Body of a 40 mm stroke air cylinder with two guide rods. Datum in mm: rear face y=0, underside z=0, centre x=0.

- Piston: 16 bore at x=0, z=17.4; 10 bar.
- End caps: 16.45 bodies with O-rings, 16.9 collars, inner faces at y=9.5 and 68.5. Circlips 17x1 outside them, starting at y=2.4 and 75.6, take 700 N.
- Four pressed ball bushings, 17x26, at x=±23, z=16, starting at y=24 and 51; up to 279 N each. Their 10 mm rods pass out rearwards.
- Base: M4 from above or M5 from below at x=±11.5, y=36 and 56, with 9 mm sleeves.
- Rear: M5 on three corners of 58x24 about z=16; 5 mm sleeves at x=±12.2.
- Two M5 air ports, left side.
- Top switch slots at x=±4: mouth 5.3, inside 6.5, depth 5.
- A moving plate stops at y=80.
- 5,000 a year.

The hooked switch slots run the full length, so I extrude the section in 6063-T6, saw it, mill it to 78 mm and machine the rest. The bore is honed and the block anodised.

At 67 mm wide, 2 mm of wall stands outside the bushing seats. These are bored 54 mm deep from the front and end on a shoulder, where the hole narrows to 15 mm and still clears the rods.

From each end the cylinder steps from 17 to 16.5 to 16 mm. The O-rings then slip past the circlip grooves and seal only in the 16.5 mm seat.

A guide bore blocks the direct way from the left ports. A 2 mm drilling therefore slopes at 9° over it to the foot of a top port, and another goes down to a crescent in the cap's seat. The top ports are tapped so that they can be plugged. The upper left rear thread is left out, because it would cut the rear port.

The model, in CadQuery:

```python
"""Housing."""

from math import cos, radians, tan
import cadquery as cq

BORE = 16
M5 = 5
M5_CORE = 4.2
M5_SINK = 5.5
DRILL_POINT = 118
LEAD_ANGLE = 30  # lead-ins for seals and press fits
EDGE = 0.3
HOUSING_W, HOUSING_H, HOUSING_L = 67, 32, 78
CORNER = 1
RELIEF_W, RELIEF_FLOOR_W, RELIEF_DEPTH = 12.2, 11.4, 0.6
SLOT_PITCH, SLOT_MOUTH, SLOT_W, SLOT_DEPTH, SLOT_LIP = 8, 5.3, 6.5, 5, 1.6  # for type 8 proximity switches
SLOT_RADII = (0.3, 0.2, 0.3, 0.6)  # mouth, under the lip, roof, floor
GUIDE_PITCH, GUIDE_Z, GUIDE_OPENING = 46, 16, 15
PISTON_Z = 17.4
CLIP_BORE, CLIP_BORE_LEAD = 17, 0.3
CLIP_BORE_DEPTH = 4.8
CAP_SEAT, CAP_SEAT_DEPTH = 16.5, 13  # the cap's O-ring seals here, and the air way opens here, clear of the piston seal
CLIP_GROOVE_D, CLIP_GROOVE_W = 17.8, 1.1  # DIN 472, bore 17
REAR_CLIP_DEPTH = 2.4
FRONT_CLIP_DEPTH = 1.4
BUSHING_SEAT, BUSHING_SEAT_DEPTH, BUSHING_SEAT_LEAD = 17, 54, 0.4  # J7, bored from the front
END_HOLE_PITCH = (58, 24)
END_THREAD, END_DRILLED = 10, 14
RECESS_PITCH, RECESS_D, RECESS_DEPTH = 24.4, 5, 1.5  # H9, for centring sleeves, depth
MOUNT_PITCH, MOUNT_FROM_FRONT = (23, 20), 22
MOUNT_BORE = 7.5  # for ISO 4762 M4
MOUNT_BORE_DEPTH, MOUNT_CLEAR = 6, 4.3  # ISO 273 fine for M4, and the core of the M5 below
MOUNT_THREAD = 11  # M5 from below
CENTRING_D, CENTRING_DEPTH = 9, 2.1  # H7, for centring sleeves
PORT_X, PORT_FROM_END = -12.4, 11.5
PORT_THREAD = 6.2  # M5 ports to ISO 16030: 5 of full thread, then the tap's short lead, which stops a plug short of the air way
TOP_DRILLED = 8.5
SIDE_PORT_Z, SIDE_DRILLED = 27, 7.4
AIRWAY_D, AIRWAY_PAST = 2, 2  # the drilling from the top runs this far past the piston's axis
AIRWAY_SLOPE, AIRWAY_WALL = 9, 0.8  # the drilling from the side falls over the bushing seat and ends under the plug
CRESCENT_D, CRESCENT_W = 14, 2.5  # joins the drilling from the top to the cap's seat
GUIDE_XS = (-GUIDE_PITCH / 2, GUIDE_PITCH / 2)
PORT_YS = (PORT_FROM_END, HOUSING_L - PORT_FROM_END)
END_HOLES = [(i * END_HOLE_PITCH[0] / 2, GUIDE_Z + k * END_HOLE_PITCH[1] / 2) for i, k in ((-1, -1), (1, -1), (1, 1))]
RECESSES = [(i * RECESS_PITCH / 2, GUIDE_Z) for i in (-1, 1)]
MOUNT_HOLES = [(i * MOUNT_PITCH[0] / 2, HOUSING_L - MOUNT_FROM_FRONT - k * MOUNT_PITCH[1]) for i, k in ((-1, 0), (1, 0), (1, 1), (-1, 1))]
AIRWAY_DOWN = HOUSING_H - PISTON_Z + AIRWAY_PAST
AIRWAY_ACROSS = HOUSING_W / 2 + PORT_X - AIRWAY_D / 2
AIRWAY_Z = (GUIDE_Z + (BUSHING_SEAT / 2 + AIRWAY_WALL + AIRWAY_D / 2) / cos(radians(AIRWAY_SLOPE))
            + (HOUSING_W - GUIDE_PITCH) / 2 * tan(radians(AIRWAY_SLOPE)))  # at the left face
CRESCENT_X = PORT_X + CRESCENT_D / 2


def lead(rise):
    """Length of a lead-in cone that rises so much a side."""
    return rise / tan(radians(LEAD_ANGLE))


def point(d):
    """Length of a drill's point."""
    return d / 2 / tan(radians(DRILL_POINT / 2))


def cutter(*corners):
    """What a hole takes away under a face at z = 0, from corners (diameter, depth)."""
    last_d, last_depth = corners[-1]
    flat_floor = [(0, -last_depth)] if last_d else []
    profile = [(0, 0), *[(d / 2, -depth) for d, depth in corners], *flat_floor]
    return cq.Workplane("XZ").polyline(profile).close().revolve(360, (0, 0, 0), (0, 1, 0))


def tapped(thread, drilled):
    """A blind, countersunk M5 hole."""
    return cutter((M5_SINK, 0), (M5, (M5_SINK - M5) / 2), (M5, thread), (M5_CORE, thread), (M5_CORE, drilled), (0, drilled + point(M5_CORE)))


def airway(depth):
    return cutter((AIRWAY_D, 0), (AIRWAY_D, depth), (0, depth + point(AIRWAY_D)))


def seat(d, depth):
    """A flat-bottomed seat with a chamfered mouth."""
    return cutter((d + 2 * EDGE, 0), (d, EDGE), (d, depth))


def cap_seat(clip_depth):
    """Lead-in, circlip groove, the cone that leads the O-ring in and stops the cap, its seat, and the cone that leads the piston seal in."""
    clip_end = clip_depth + CLIP_GROOVE_W
    return cutter((CLIP_BORE + 2 * CLIP_BORE_LEAD, 0), (CLIP_BORE, lead(CLIP_BORE_LEAD)),
                  (CLIP_BORE, clip_depth), (CLIP_GROOVE_D, clip_depth), (CLIP_GROOVE_D, clip_end), (CLIP_BORE, clip_end),
                  (CLIP_BORE, CLIP_BORE_DEPTH), (CAP_SEAT, CLIP_BORE_DEPTH + lead((CLIP_BORE - CAP_SEAT) / 2)),
                  (CAP_SEAT, CAP_SEAT_DEPTH), (BORE, CAP_SEAT_DEPTH + lead((CAP_SEAT - BORE) / 2)))


def facing_rear(x, y, z):
    return cq.Location((x, y, z), (90, 0, 0))


def facing_front(x, y, z):
    return cq.Location((x, y, z), (-90, 0, 0))


def facing_left(x, y, z, rise=0):
    return cq.Location((x, y, z), (0, rise - 90, 0))


def facing_up(x, y, z):
    return cq.Location((x, y, z))


def facing_down(x, y, z):
    return cq.Location((x, y, z), (180, 0, 0))


def placed(tool, locations):
    """Copies of a cutter, one at each location."""
    return cq.Compound.makeCompound([tool.val().moved(location) for location in locations])


def housing_outline():
    """Corners (x, z, radius) of the extruded section, with its bottom relief and two sensor slots."""
    side, top = HOUSING_W / 2, HOUSING_H
    wall = list(zip((SLOT_MOUTH / 2, SLOT_MOUTH / 2, SLOT_W / 2, SLOT_W / 2), (top, top - SLOT_LIP, top - SLOT_LIP, top - SLOT_DEPTH), SLOT_RADII))
    right = [(RELIEF_FLOOR_W / 2, RELIEF_DEPTH, 0), (RELIEF_W / 2, 0, 0), (side - CORNER, 0, 0), (side, CORNER, 0), (side, top - CORNER, 0), (side - CORNER, top, 0)]
    right += [(SLOT_PITCH / 2 + x, z, r) for x, z, r in wall] + [(SLOT_PITCH / 2 - x, z, r) for x, z, r in reversed(wall)]
    return right + [(-x, z, r) for x, z, r in reversed(right)]


housing = (
    cq.Workplane("XZ")
    .polyline([(x, z) for x, z, r in housing_outline()]).close()
    .pushPoints([(0, PISTON_Z)]).circle(BORE / 2)
    .pushPoints([(x, GUIDE_Z) for x in GUIDE_XS]).circle(GUIDE_OPENING / 2)
    .extrude(-HOUSING_L)
)
for x, z, r in housing_outline():
    if r:
        housing = housing.edges(cq.selectors.NearestToPointSelector((x, HOUSING_L / 2, z))).fillet(r)

# Seats of the caps and the ball bushings
rear_seat, front_seat = cap_seat(REAR_CLIP_DEPTH), cap_seat(FRONT_CLIP_DEPTH)
bushing_seat = cutter((BUSHING_SEAT + 2 * BUSHING_SEAT_LEAD, 0), (BUSHING_SEAT, lead(BUSHING_SEAT_LEAD)), (BUSHING_SEAT, BUSHING_SEAT_DEPTH))
housing = (
    housing
    .cut(placed(rear_seat, [facing_rear(0, 0, PISTON_Z)]))
    .cut(placed(front_seat, [facing_front(0, HOUSING_L, PISTON_Z)]))
    .cut(placed(bushing_seat, [facing_front(x, HOUSING_L, GUIDE_Z) for x in GUIDE_XS]))
)

# Mounting on the rear face
end_hole = tapped(END_THREAD, END_DRILLED)
recesses = cq.Workplane("XZ").pushPoints(RECESSES).circle(RECESS_D / 2).extrude(-RECESS_DEPTH)
housing = housing.cut(placed(end_hole, [facing_rear(x, 0, z) for x, z in END_HOLES])).cut(recesses)

# Mounting with M4 from above or M5 from below
centring = seat(CENTRING_D, CENTRING_DEPTH)
mount_threads = cq.Workplane("XY").pushPoints(MOUNT_HOLES).circle(M5 / 2).extrude(MOUNT_THREAD)
housing = (
    housing
    .copyWorkplane(cq.Workplane("XY", origin=(0, 0, HOUSING_H)))
    .pushPoints(MOUNT_HOLES)
    .cboreHole(MOUNT_CLEAR, MOUNT_BORE, MOUNT_BORE_DEPTH)
    .cut(placed(centring, [facing_down(x, y, 0) for x, y in MOUNT_HOLES]))
    .cut(mount_threads)
)

# Each chamber: a side port, over the guide bore to the foot of the top port, down to a crescent in the cap's seat
top_port, side_port = tapped(PORT_THREAD, TOP_DRILLED), tapped(PORT_THREAD, SIDE_DRILLED)
down, across = airway(AIRWAY_DOWN), airway(AIRWAY_ACROSS)
housing = (
    housing
    .cut(placed(top_port, [facing_up(PORT_X, y, HOUSING_H) for y in PORT_YS]))
    .cut(placed(down, [facing_up(PORT_X, y, HOUSING_H) for y in PORT_YS]))
    .cut(placed(side_port, [facing_left(-HOUSING_W / 2, y, SIDE_PORT_Z) for y in PORT_YS]))
    .cut(placed(across, [facing_left(-HOUSING_W / 2, y, AIRWAY_Z, AIRWAY_SLOPE) for y in PORT_YS]))
)
for y in PORT_YS:
    crescent = (
        cq.Workplane("XZ", origin=(0, y, 0))
        .center(CRESCENT_X / 2, PISTON_Z)
        .slot2D(CRESCENT_D - CRESCENT_X, CRESCENT_D)
        .extrude(CRESCENT_W / 2, both=True)
    )
    housing = housing.cut(crescent)

result = housing
```
